The bumper of a warehouse tow tractor is made of straight tubes, 45 mm deep and 25 mm high, which meet in a mitre where the bumper turns by 65°. Each tube is bolted to the vehicle, but the front one reaches 85 mm past its last bolt at the vehicle's face and 113 mm at its outer face, and a rubber switching edge on the outer faces must run round the corner without a step. This part ties the two tube ends together from above. Each tube has two M5 threads in its top: 12 mm out from the vehicle's face and 13 mm from the mitre line, and 35 mm out and 19 mm from the mitre, both measured along the tube. It sees only light knocks at 0.1 m/s, indoors. Left and right corners are mirror images; 300 pieces a year.

Two free tube ends have to stay level, so a flat plate across the mitre is enough. I cut it by laser from 2 mm S235. With no bend or countersink it can be turned over, and one blank serves both corners.

Two screws in each tube stop it from turning against the other, which a single screw wouldn't. The four holes are 5.5 mm for M5.

The plate starts 1 mm off the vehicle's face, so that it doesn't bind there. It reaches 48 mm out, which covers the 45 mm tube and laps 3 mm over the root of the rubber edge. Along each tube it runs 22 mm from the corner at the inside and ends about 14 mm beyond the inner screw's centre. The outer corners are rounded, the one on the mitre to 8 mm, so that nothing sharp lies on top of the bumper.

The part in CadQuery (millimetres):

```python
"""Corner plate, drawn for the left corner with its underside on z = 0.

x = 0 is the vehicle's middle, and the front is toward -y: the vehicle's front face is y = -332, and the mitre starts there at x = 334.5.
"""

from math import cos, radians, sin, tan
import cadquery as cq

CLEAR = {3: 3.4, 4: 4.5, 5: 5.5, 6: 6.6, 8: 9, 10: 11, 12: 13.5}  # ISO 273 clearance holes
SKIN = 2  # thickness of the plate
BAND_T = 4
BAND_FRONT = -328
BAND_CORNER = 332
BAND_ANGLE = 25
CARRIER_W = 45
CORNER_LEG, CORNER_SCREWS = 42, ((13, 12), (19, 35))  # screws: from the mitre along the tube, out from the vehicle's face

BUMPER_MITRE = 45 - BAND_ANGLE / 2
BUMPER_HALF = BAND_CORNER + BAND_T * tan(radians(BUMPER_MITRE))  # from the vehicle's middle to the mitre, at the vehicle's face

gain, out = tan(radians(BUMPER_MITRE)), CARRIER_W + 3


def front(s, n):
    """A point s from the mitre along the front, n out from the vehicle's face."""
    return (BUMPER_HALF - s, BAND_FRONT - BAND_T - n)


def cheek(s, n):
    """A point s from the mitre along the cheek, n out from the vehicle's face."""
    a = radians(BAND_ANGLE)
    return (
        BUMPER_HALF + n * cos(a) + s * sin(a),
        BAND_FRONT - BAND_T - n * sin(a) + s * cos(a),
    )


CORNER_HOLES = [leg(s - n * gain, n) for leg in (front, cheek) for s, n in CORNER_SCREWS]

# corners (x, y), or (x, y, radius) where one is rounded
corners = [
    front(CORNER_LEG - 20, 1),
    (*front(-gain, 1), 6),
    cheek(CORNER_LEG - 20, 1),
    (*cheek(CORNER_LEG - 30, out), 5),
    (*front(-gain * out, out), 8),
    (*front(CORNER_LEG - 30, out), 5),
]

plate = cq.Workplane("XY").polyline([c[:2] for c in corners]).close().extrude(SKIN)
for x, y, r in [c for c in corners if len(c) > 2]:
    plate = plate.edges("|Z").edges(cq.selectors.NearestToPointSelector((x, y, SKIN / 2))).fillet(r)

plate = plate.cut(cq.Workplane("XY").pushPoints(CORNER_HOLES).circle(CLEAR[5] / 2).extrude(SKIN))

result = plate
```
